A toy rover's housing needs a detailed, spacecraft-like skin on its right side, which also carries the side arm with its wheels. Measure x back from the housing's front face, y out from the middle and z up from the floor. The housing wall is at y 25.5, 104 long, with its deck at z 58 to 64.5. It has pegs for 3 mm holes, 1.8 long, at (x, z) 2.75, 40 and 75.75 at z 28.5, and at (2.75, 54.75), (34, 54.75) and (62.5, 60.75); a 5.2 mm hexagon peg sticks out at (99, 50.5) and carries a bracket from y 27.3 outward. The skin and the housing may shrink differently.

The arm rests at y 29 on three places, (21.25, 45), (41.5, 38.5) and (71.5, 38.5), with 5 mm seats from y 32.8 to 35.6; the middle seat is round and the others are slots toward it. A cap with a 3 mm pin, 3.5 long, closes each. A wheel at (31, 16.75), y 42.2, can bring 7.5 N. Its 2.5 mm axle runs into the housing, through a slot that reaches up behind the skin. A nose panel hides the front edge. We make 100,000 a year, pressed on by hand.

The skin has to be light and still pass the arm's load to the housing, so I mould it in ABS as a shallow tray: 0.95 mm of skin at y 28.3, with 1.1 mm edges that stand on the housing. It is parted at its back and gated at the front edge, where the nose panel hides the mark.

Six fixed holes would jam if the two mouldings shrank unlike. Mine are slots, 3 mm wide and 0.3 longer, pointing at the middle of the side. Bolt heads 5 mm across cover them, so they stay blind.

For the arm I raise three 14.5 mm pads to y 29, each with a post and a 5 mm peg, bored 3 mm for the cap's pin. The middle peg has four crush ribs and locates the arm; the outer two have a pair each, for the slots' flanks. If the pegs were just as long as their seats are deep, one that is moulded a little long would keep the arm off its pad, so all three end 0.2 mm shorter, at y 35.4. Pads and posts are cored from behind, as are the tank and the air scoop, to keep the walls near 1 mm. A solid pipe would be 2.45 mm from its top to the tray's inside, 2.8 mm at its sleeves and 3.5 mm at the knobs on its ends, and would sink where it shows. So it has a groove from behind, 1.2 mm wide and 1.2 mm deep; under the sleeves a 1 mm wide part of it goes 1.6 mm deep, and under the knobs 2.2 mm. That leaves 1.2 to 1.3 mm over the groove. A hexagon opening, 0.2 mm over the peg, lets the tail peg through.

The model, in FreeCAD:

```python
"""Right cladding."""

import math
import FreeCAD as App
import Part
from FreeCAD import Vector


def polar(radius, angle, about=(0, 0)):
    return (about[0] + radius * math.cos(math.radians(angle)), about[1] + radius * math.sin(math.radians(angle)))


def bearing(a, b):
    return math.degrees(math.atan2(b[1] - a[1], b[0] - a[0]))


def shifted(points, by):
    return [(x + by[0], y + by[1]) for x, y in points]


WALL = 1.0  # thin, as a solar drive has little to spare
THIN = 0.95
FIRM = 1.1
BLEND = 0.6  # on the outer edges
PEG_PLAY, RIB_GRIP = 0.06, 0.1  # what the child presses: its core is so much under its hole, and the lands of four crush ribs so much over it
CRUSH_H, CRUSH_W, RIB_L = (PEG_PLAY + RIB_GRIP) / 2, 0.15, 1.5  # a rib's height, its land, and the length that it grips over: about 20 N a peg, in or out
SLOT_TRAVEL = 0.3  # where three pegs or more join two mouldings, their holes are so much longer than wide and point at one centre: the two may shrink unlike
PLAY = 0.2  # a running fit in mouldings
LEAD_IN = 0.3
PEG = 3.0
WHEEL_D = 33.5
AXLE_D = 2.5
AXLE_X = 31
AXLE_Z = WHEEL_D / 2
CAP_CROSS = (4.2, 0.6)
CAP_PIN_L = 3.5
LENGTH, HALF = 104, 25.5
FLOOR_Z, FRONT_DECK, MAIN_DECK, TAIL_DECK = 25, 58, 64.5, 60
DRILL_Z = AXLE_Z + 24.5
TAIL_PEG = (99, 50.5)
TAIL_PEG_AF = 5.2
SLOPE_X = 36  # the deck steps up at 45 degrees from here
DECK_LINE = [(SLOPE_X, FRONT_DECK), (SLOPE_X + MAIN_DECK - FRONT_DECK, MAIN_DECK), (81.7, MAIN_DECK), (84.5, TAIL_DECK)]
BOSS_CENTRE = (LENGTH / 2, 0)  # the housing's middle, seen from above
LOW_PEG_Z, HIGH_PEG_Z = 28.5, 54.75
LOWER_PEGS = [(2.75, LOW_PEG_Z), (40, LOW_PEG_Z), (75.75, LOW_PEG_Z)]
UPPER_PEGS = [(2.75, HIGH_PEG_Z), (34, HIGH_PEG_Z), (62.5, 60.75)]
SIDE_CENTRE = (BOSS_CENTRE[0], DRILL_Z)  # the middle of the side, at which the cladding's slots point
SIDE_PEG_L = 1.8
CLAD_Y, CLAD_TAIL_Y, CLAD_BAND_Z, CLAD_BAND_Y = 28.3, 26.6, 32, 26.9
CLAD_OUTLINE = [(0, FLOOR_Z), (79, FLOOR_Z), (84.7, 59), DECK_LINE[2], DECK_LINE[1], DECK_LINE[0], (0, FRONT_DECK)]
CLAD_TAIL = [(79, 33), (LENGTH, 49), (LENGTH, TAIL_DECK), (82, TAIL_DECK)]
CLAD_TAIL_STRIPS = [[(82, 57.5), (LENGTH, 57.5), (LENGTH, TAIL_DECK), (82, TAIL_DECK)], [(79, 33), (96, 43.9), (95, 45.9), (79, 35.7)]]
CLAD_TAB = [(-4, FLOOR_Z + 1), (-2.6, AXLE_Z + 0.5), (2.6, AXLE_Z + 0.5), (4, FLOOR_Z + 1)]  # about the axle
CLAD_NOTCH = [(52, FLOOR_Z), (60, FLOOR_Z), (59.3, 28.5), (52.7, 28.5)]
CLAD_SEAM_X = 16  # this seam runs on over the sloping band
CLAD_SEAMS = [[(82.5, 51.3), (63.5, 51.3), (61.2, 49), (61.2, 33.5)], [(CLAD_SEAM_X, 41), (CLAD_SEAM_X, CLAD_BAND_Z)], [(32.3, 52.7), (27, 48)]]
SEAM = (0.6, 0.2)  # wide, deep
CLAD_RIVETS = [(44.5, 62), (79.25, 62), (79.25, 47.5), (65, 47.5), (19, 35), (2, 35), (30.3, 55)]
BOLT_D, BOLT_AF, BOLT_H, TAIL_BOLT = 5, 2.8, 0.8, (101.2, 56)
TANK_X, TANK_W, TANK_Z, TANK_H = 53, 10, (44.3, 52.7, 61.5), 3.6  # the box on the pipe: foot, knee and top
TANK_CAP_Z, TANK_VENT = 57, [(-2.9, 45.5), (2.9, 45.5), (2.1, 50.7), (-2.1, 50.7)]
PIPE_D, PIPE = 3.2, [(42.5, 56.5), (70, 56.5), (73.7, 61.5)]
PIPE_SLEEVE_D, PIPE_SLEEVES = 3.9, [(45.2, 48.5), (57.5, 66.5)]
PIPE_GROOVE = [PIPE[0], (67.5, 56.5), (69.7, 57), (71.5, 58.5), PIPE[-1]]  # it follows the pipe's bend
SCOOP_X, SCOOP_W, SCOOP_Z, SCOOP_H = 7.3, 12.6, (41.3, 51, 52.7), 2.4
SCOOP_VENT = [(-3.4, 42.3), (3.4, 42.3), (2, 48.5), (-2, 48.5)]
ARM_PAD_D, ARM_PAD_Y, ARM_POST_D, ARM_SEAT_D, ARM_SEAT_L = 14.5, 29, 6.2, 5, 2.8
ARM_BOSSES = [(21.25, 45), (41.5, 38.5), (71.5, 38.5)]
ARM_CENTRE, ARM_ENDS = ARM_BOSSES[1], ARM_BOSSES[::2]  # the middle seat is round and locates the arm; the other two are slots that point at it
ARM_FACE_Y = 36.6
AXLE_AT = (AXLE_X, AXLE_Z)
OUT = Vector(0, 1, 0)


def outline(points, inset=0):
    """A counterclockwise outline, moved inward by the inset with its corners kept sharp."""
    corners = []
    for a, b, c in zip(points[-1:] + points[:-1], points, points[1:] + points[:1]):
        u, v = math.radians(bearing(a, b) + 90), math.radians(bearing(b, c) + 90)
        scale = inset / (1 + math.cos(u - v))
        corners.append((b[0] + scale * (math.cos(u) + math.cos(v)), b[1] + scale * (math.sin(u) + math.sin(v))))
    return corners


def ring(points, y):
    return Part.makePolygon([Vector(x, y, z) for x, z in points + points[:1]])


def pad(y, points, height, draft=0):
    """Extrudes an outline in x and z from y, backward if the height is negative, and narrows it by the draft."""
    if draft:
        far = outline(points, abs(height) * math.tan(math.radians(draft)))
        return Part.makeLoft([ring(points, y), ring(far, y + height)], True, True)
    return Part.Face(ring(points, y)).extrude(OUT * height)


def bar(x, points, length):
    """Extrudes an outline in y and z along x."""
    return Part.Face(Part.makePolygon([Vector(x, y, z) for y, z in points + points[:1]])).extrude(Vector(length, 0, 0))


def discs(y, d, height, at, draft=0):
    if draft:
        far = d / 2 - height * math.tan(math.radians(draft))
        return [Part.makeCone(d / 2, far, height, Vector(x, y, z), OUT) for x, z in at]
    return [Part.makeCylinder(d / 2, height, Vector(x, y, z), OUT) for x, z in at]


def hexagons(y, across, height, at):
    radius = across / 2 / math.cos(math.radians(30))
    return [pad(y, [polar(radius, 60 * i, place) for i in range(6)], height) for place in at]


def slot(a, b, width, way):
    """A slot with round ends from a to b, extruded by the vector way."""
    tip = (b - a).normalize() * (width / 2)
    side = tip.cross(Vector(way).normalize())
    edges = [
        Part.LineSegment(a + side, b + side).toShape(),
        Part.Arc(b + side, b + tip, b - side).toShape(),
        Part.LineSegment(b - side, a - side).toShape(),
        Part.Arc(a - side, a - tip, a + side).toShape(),
    ]
    return Part.Face(Part.Wire(edges)).extrude(way)


def strips(y, line, width, height):
    """A band with round ends along a line of points."""
    return [slot(Vector(a[0], y, a[1]), Vector(b[0], y, b[1]), width, OUT * height) for a, b in zip(line, line[1:])]


def turned(y, profile, at):
    """Revolves a profile of (radius, height) about the y direction at each place."""
    solids = []
    for x, z in at:
        points = [Vector(x + r, y + h, z) for r, h in profile + profile[:1]]
        solids.append(Part.Face(Part.makePolygon(points)).revolve(Vector(x, y, z), OUT, 360))
    return solids


def crush_rib(r, angle, place):
    """The section of a rib that stands on a circle of radius r; its top is trimmed off afterwards."""
    inner, outer = r - 2 * CRUSH_H, r + 1.25 * CRUSH_H
    points = [(inner, CRUSH_W), (outer, CRUSH_W / 2), (outer, -CRUSH_W / 2), (inner, -CRUSH_W)]
    return [polar(math.hypot(u, v), angle + math.degrees(math.atan2(v, u)), place) for u, v in points]


def pegs(y, hole, length, at, root=0, toward=None):
    """Pegs for a hole, with a lead-in. Their ribs grip over some of its mouth; root is how far they start behind y.
    Pegs for slots that point toward a centre have only the two ribs that bear on the flanks."""
    r, over = (hole - PEG_PLAY) / 2, hole / 2 + RIB_GRIP
    end = min(length - LEAD_IN - 0.05, RIB_L + 2 * LEAD_IN)
    solids = []
    for place in at:
        if toward:
            angles = [bearing(place, toward) + 90, bearing(place, toward) + 270]
        else:
            angles = [0, 90, 180, 270]
        limit = turned(y, [(0, -root - 1), (over, -root - 1), (over, end - 0.45), (r - CRUSH_H / 2, end), (0, end)], [place])[0]
        limit = limit.common(discs(y - root - 1, 2 * (r + CRUSH_H), end + root + 1, [place])[0])
        limit = limit.rotated(Vector(place[0], y, place[1]), OUT, 45)  # keeps its seam clear of the ribs
        ribs = [pad(y - root, crush_rib(r, angle, place), end + root).common(limit) for angle in angles]
        core = turned(y, [(0, -root), (r, -root), (r, length - LEAD_IN), (r - LEAD_IN, length), (0, length)], [place])[0]
        solids.append(core.multiFuse(ribs))
    return solids


def bores(y, d, depth, at):
    """Holes with a lead-in, down from y."""
    return turned(y, [(0, 0), (d / 2 + LEAD_IN, 0), (d / 2, -LEAD_IN), (d / 2, -depth), (0, -depth)], at)


def slots(y, width, depth, at, toward):
    """Short slots with a lead-in, each pointing toward one centre."""
    solids, leads = [], []
    for place in at:
        line = [polar(way * SLOT_TRAVEL / 2, bearing(place, toward), place) for way in (-1, 1)]
        solids += strips(y, line, width, depth)
        lead = strips(y - 1, line, width + 2 * LEAD_IN, 1 + LEAD_IN)[0]
        leads.append(lead.makeChamfer(LEAD_IN, [e for e in lead.Edges if e.CenterOfMass.y > y + LEAD_IN - 0.01]))
    return solids, leads


def rivets(y, at, d, root=0.3):
    return turned(y, [(0, -root), (d / 2, -root), (d / 2, 0.15 * d), (0.3 * d, 0.35 * d), (0, 0.4 * d)], at)


def scoop(x, width, heights, rise, vent, inset=0):
    """A box on the cladding whose lower part slopes into the wall; with an inset, the room in it."""
    foot, knee, top = heights
    face = CLAD_Y + rise - inset
    side = [(CLAD_Y - 2, foot + 2 * inset), (CLAD_Y + 0.3 - inset, foot + 2 * inset), (face, knee), (face, top), (CLAD_Y - 2, top)]
    box = bar(x - width, side, 2 * width)
    half, low, high = width / 2 + 0.3 - inset, foot - 0.3 + inset, top - inset
    box = box.common(pad(CLAD_Y - 2, [(x - half, low), (x + half, low), (x + half, high), (x - half, high)], rise + 3, 7))
    if inset:
        return box.cut(pad(CLAD_Y - 3, outline(shifted(vent, (x, 0)), -0.3 - inset), rise + 3))
    return box.cut(pad(CLAD_Y + rise, outline(shifted(vent, (x, 0)), -0.3), -rise, 8))


skin = CLAD_Y - THIN
band = [(CLAD_BAND_Y, FLOOR_Z), (CLAD_Y, CLAD_BAND_Z), (CLAD_Y + 1, CLAD_BAND_Z), (CLAD_Y + 1, FLOOR_Z)]
band_out = Vector(0, CLAD_BAND_Z - FLOOR_Z, CLAD_BAND_Y - CLAD_Y).normalize()
band_foot = Vector(CLAD_SEAM_X, CLAD_BAND_Y, FLOOR_Z)
band_top = Vector(CLAD_SEAM_X, CLAD_Y, CLAD_BAND_Z)
band_start = band_foot - (band_top - band_foot).normalize()

room = pad(HALF, outline(CLAD_OUTLINE, FIRM), skin - HALF)
room = room.cut(bar(-LENGTH, shifted(band, (-WALL, 0.3)), 2 * LENGTH))
room = room.cut(discs(HALF, BOLT_D + 0.4, skin - HALF, UPPER_PEGS + LOWER_PEGS))
room = room.cut(pad(HALF, outline(CLAD_NOTCH, -WALL), skin - HALF))
for seam in CLAD_SEAMS:
    room = room.cut(strips(skin, seam, SEAM[0] + WALL, -SEAM[1]))
room = room.cut(slot(band_start, band_top, SEAM[0] + WALL - 0.1, band_out * -(THIN + SEAM[1] + 0.05)))

cladding = pad(HALF, CLAD_OUTLINE, CLAD_Y - HALF)
rim = [e for e in cladding.Edges if e.CenterOfMass.y > CLAD_Y - 0.01 and e.CenterOfMass.x > 1 and e.CenterOfMass.z > CLAD_BAND_Z]
cladding = cladding.makeFillet(1.5 * BLEND, rim)
cladding = cladding.cut(bar(-LENGTH, band, 2 * LENGTH))
cladding = cladding.fuse(pad(HALF, CLAD_TAIL, CLAD_TAIL_Y - HALF))
for strip in CLAD_TAIL_STRIPS:
    cladding = cladding.fuse(pad(HALF, strip, CLAD_TAIL_Y - HALF + 0.4))
cladding = cladding.fuse(pad(HALF, shifted(CLAD_TAB, (AXLE_X, 0)), WALL))
cladding = cladding.cut(discs(HALF, AXLE_D + 1.5, WALL, [AXLE_AT]))
cladding = cladding.cut(pad(CLAD_BAND_Y - 0.4, CLAD_NOTCH, 2))
for seam in CLAD_SEAMS:
    cladding = cladding.cut(strips(CLAD_Y, seam, SEAM[0], -SEAM[1]))
sunk = band_out * SEAM[1]
cladding = cladding.cut(slot(band_start - sunk, band_top - sunk, SEAM[0] - 0.02, sunk * 2))

# pipe, tank and air scoop
pipe_y, bend_r = CLAD_Y + PIPE_D / 2 - 1.7, 5
start, knee, end = [Vector(x, pipe_y, z) for x, z in PIPE]
turn = bearing(PIPE[1], PIPE[2])
reach = bend_r * math.tan(math.radians(turn / 2))
way = (end - knee).normalize()
bend_start = knee - Vector(reach, 0, 0)
section = Part.Face(Part.Wire([Part.makeCircle(PIPE_D / 2, bend_start, Vector(1, 0, 0))]))
bend = section.revolve(bend_start + Vector(0, 0, bend_r), Vector(0, -1, 0), turn)
pipe = Part.makeCylinder(PIPE_D / 2, (bend_start - start).Length, start, Vector(1, 0, 0))
pipe = pipe.multiFuse([bend, Part.makeCylinder(PIPE_D / 2, (end - knee).Length - reach, knee + way * reach, way)])
for a, b in PIPE_SLEEVES:
    pipe = pipe.fuse(Part.makeCylinder(PIPE_SLEEVE_D / 2, b - a, Vector(a, pipe_y, PIPE[0][1]), Vector(1, 0, 0)))
pipe = pipe.common(Part.makeBox(LENGTH, 5, LENGTH, Vector(0, skin + 0.3, 0)))
cladding = cladding.fuse(pipe)
cladding = cladding.multiFuse(rivets(CLAD_Y + 1.1, [PIPE[0], PIPE[-1]], PIPE_D + 0.4, root=1.4))
cladding = cladding.fuse(scoop(TANK_X, TANK_W, TANK_Z, TANK_H, TANK_VENT))
cladding = cladding.fuse(scoop(SCOOP_X, SCOOP_W, SCOOP_Z, SCOOP_H, SCOOP_VENT))
cladding = cladding.cut(room)
cladding = cladding.cut(scoop(TANK_X, TANK_W, TANK_Z, TANK_H, TANK_VENT, FIRM))
cladding = cladding.cut(scoop(SCOOP_X, SCOOP_W, SCOOP_Z, SCOOP_H, SCOOP_VENT, FIRM))

# the pipe is cored by a groove from behind, deeper under its sleeves and knobs
cladding = cladding.cut(strips(skin, PIPE_GROOVE, 1.2, 1.2))
for a, b in PIPE_SLEEVES:
    cladding = cladding.cut(strips(skin, [(a + 1.1, PIPE[0][1]), (b - 1.1, PIPE[0][1])], 1, 1.6))
cladding = cladding.cut(discs(skin, 1, 2.2, [PIPE[0], PIPE[-1]]))
cladding = cladding.multiFuse(discs(CLAD_Y + TANK_H, BOLT_D, 0.8, [(TANK_X, TANK_CAP_Z)], 10))
for length, width in (CAP_CROSS, CAP_CROSS[::-1]):
    corner = Vector(TANK_X - length / 2, CLAD_Y + TANK_H + 0.4, TANK_CAP_Z - width / 2)
    cladding = cladding.cut(Part.makeBox(length, 0.4, width, corner))

# bolt heads over the peg holes, and rivets
for places, top in ((UPPER_PEGS, CLAD_Y + BOLT_H), (LOWER_PEGS, CLAD_Y + 0.35), ([TAIL_BOLT], CLAD_TAIL_Y + 0.55)):
    cladding = cladding.multiFuse(discs(HALF + 0.5, BOLT_D, top - HALF - 0.5, places))
    cladding = cladding.cut(hexagons(top, BOLT_AF, -0.2, places))
peg_slots, peg_leads = slots(HALF, PEG, SIDE_PEG_L + 0.1, UPPER_PEGS + LOWER_PEGS, SIDE_CENTRE)
cladding = cladding.cut(peg_slots).cut(peg_leads)
cladding = cladding.multiFuse(rivets(CLAD_Y, CLAD_RIVETS, 2))
cladding = cladding.cut(hexagons(HALF, TAIL_PEG_AF + PLAY, 2, [TAIL_PEG]))

# pads and posts for the side arm
post_top = ARM_FACE_Y - WALL
cladding = cladding.multiFuse(discs(CLAD_Y - 0.5, ARM_PAD_D, ARM_PAD_Y - CLAD_Y + 0.5, ARM_BOSSES))
cladding = cladding.multiFuse(discs(ARM_PAD_Y, ARM_POST_D, post_top - ARM_SEAT_L - 0.2 - ARM_PAD_Y, ARM_BOSSES, 2))
arm_peg_l = ARM_SEAT_L - 0.2  # short of the seats' floors, so that the arm rests on its pads
cladding = cladding.multiFuse(pegs(post_top - ARM_SEAT_L, ARM_SEAT_D, arm_peg_l, [ARM_CENTRE], root=0.5))
cladding = cladding.multiFuse(pegs(post_top - ARM_SEAT_L, ARM_SEAT_D, arm_peg_l, ARM_ENDS, root=0.5, toward=ARM_CENTRE))
cladding = cladding.cut(bores(post_top, PEG, CAP_PIN_L, ARM_BOSSES))
cladding = cladding.cut(discs(skin, ARM_PAD_D - 2 * FIRM, ARM_PAD_Y - WALL - skin, ARM_BOSSES))
cladding = cladding.cut(discs(ARM_PAD_Y - WALL, ARM_POST_D - 2 * FIRM, 3, ARM_BOSSES, 2))

result = cladding.removeSplitter()
Part.show(result)
```
